Under each side of a model car's acrylic deck, one part must carry the front and rear wheel bearings, 208 mm apart, and stiffen the deck beside a large opening. Taking the axle line as datum, the deck's underside is 13.5 mm above it; M4 screws come down 8 mm before and behind each axle, 5 mm in from the deck's edge, and reach 6.7 mm below the deck. Each wheel runs in two 4 × 8 × 3 mm bearings with 9.2 mm flanges, whose facing sides are held 10.1 mm apart. At its narrowest, only 7 mm of deck separates its edge from the opening, and the part should stay hidden there. A hand can put 50 N on one side at mid-span. The yearly need is 20.

A 50 N load at the middle of 208 mm gives 2,600 N·mm. A waist 4 mm thick and 8 mm deep has 42.7 mm³, so it sees 61 MPa and sags 0.8 mm. That suits 6061-T6, and 4 mm hides under the 7 mm rim.

At each axle the part thickens to 10 mm, which leaves the flanges 0.1 mm of end play. The block there is 25 mm long, to hold both screws. It tapers to a nose of 6.5 mm radius, with 2.5 mm of wall round the bearings. The waist runs into it through a slope and a 15 mm blend.

One through bore of 8.02 mm takes both bearings of a wheel with retaining compound, so they share an axis. Milling both bores in one set-up keeps front and rear axles parallel. The blind M4 threads are 8.2 mm deep, beyond the screws' reach.

CAD program (FreeCAD, mm):

```python
"""Axle beam. The front and rear axle brackets of one side in one piece, so that the deck's narrow rims beside the window carry no bending. z runs inward."""

import math
import FreeCAD as App
import Part
from FreeCAD import Vector

TYRE_D = 65
WHEELBASE = 208
AXLE_Z = TYRE_D / 2
BEARING_D = 8
SEAT_D = BEARING_D + 0.02  # slip fit for retaining compound
BRACKET_T, BRACKET_W, BRACKET_SIDE, BRACKET_NOSE_R = 10, 25, 11, 6.5
BRACKET_PITCH = 16
BEAM_T, BEAM_H, BEAM_TAPER, BEAM_BLEND = 4, 8, 25, 15  # the waist between two brackets, beside the window
BRACKET_TAP, SEAT_EDGE = 8.2, 0.3
M4_CORE = 3.3
DRILL_POINT = 118
DECK_T, DECK_TOP = 4, 50
DECK_UNDER = DECK_TOP - DECK_T


def tapped_hole(d, depth, core, core_depth):
    """The room of a blind tapped hole that goes down from z = 0."""
    point = core / 2 / math.tan(math.radians(DRILL_POINT / 2))
    thread = Part.makeCylinder(d / 2, depth, Vector(0, 0, -depth))
    drill = Part.makeCylinder(core / 2, core_depth, Vector(0, 0, -core_depth))
    tip = Part.makeCone(0, core / 2, point, Vector(0, 0, -core_depth - point))
    return thread.multiFuse([drill, tip]).removeSplitter()


BRACKET_TOP = DECK_UNDER - AXLE_Z
BRACKET_DRILL = BRACKET_TAP + 1.5
BEAM_SEATS = [(end * WHEELBASE / 2, 0) for end in (-1, 1)]
BEAM_SCREWS = [x + way * BRACKET_PITCH / 2 for x, _ in BEAM_SEATS for way in (-1, 1)]
WAIST_L = WHEELBASE - BRACKET_W


def on_nose(corner, turn):
    """Where a flank from that corner, measured from the axle, meets the round nose."""
    angle = math.atan2(corner.y, corner.x) + turn * math.acos(BRACKET_NOSE_R / corner.Length)
    return Vector(BRACKET_NOSE_R * math.cos(angle), BRACKET_NOSE_R * math.sin(angle), 0)


def beam_blank():
    """Straight under the deck, with a round nose about each axle: x along the car, y up from the axles."""
    axle, waist = Vector(WHEELBASE / 2, 0, 0), BRACKET_TOP - BEAM_H
    corner, root = Vector(BRACKET_W / 2, BRACKET_TOP - BRACKET_SIDE, 0), Vector(-BEAM_TAPER, waist, 0)
    outer, inner = axle + on_nose(corner, -1), axle + on_nose(root, 1)
    flanks = Part.makePolygon([
        outer,
        axle + corner,
        Vector(axle.x + corner.x, BRACKET_TOP, 0),
        Vector(0, BRACKET_TOP, 0),
        Vector(0, waist, 0),
        axle + root,
        inner,
    ])
    nose = Part.Arc(inner, Vector(axle.x, -BRACKET_NOSE_R, 0), outer).toShape()
    half = Part.Face(Part.Wire(flanks.Edges + [nose])).extrude(Vector(0, 0, BRACKET_T))
    for place, radius in ((corner, 3), (root, BEAM_BLEND)):
        middle = axle + place + Vector(0, 0, BRACKET_T / 2)
        half = half.makeFillet(radius, [e for e in half.Edges if (e.CenterOfMass - middle).Length < 0.01])
    return half.fuse(half.mirror(Vector(0, 0, 0), Vector(1, 0, 0))).removeSplitter()


beam, hole = beam_blank(), tapped_hole(4, BRACKET_TAP, M4_CORE, BRACKET_DRILL)
beam = beam.cut(Part.makeBox(WAIST_L, 2 * BRACKET_TOP, BRACKET_T, Vector(-WAIST_L / 2, -BRACKET_TOP, BEAM_T)))
for x, y in BEAM_SEATS:
    beam = beam.cut(Part.makeCylinder(SEAT_D / 2, BRACKET_T + 2, Vector(x, y, -1)))  # one seat for both bearings of a wheel
seat_edges = [e for e in beam.Edges if isinstance(e.Curve, Part.Circle) and abs(e.Curve.Radius - SEAT_D / 2) < 0.01]
beam = beam.makeChamfer(SEAT_EDGE, seat_edges)
for x in BEAM_SCREWS:
    place = App.Placement(Vector(x, BRACKET_TOP, BRACKET_T / 2), App.Rotation(Vector(1, 0, 0), -90))
    beam = beam.cut(hole.transformed(place.toMatrix()))

result = beam
Part.show(result)
```
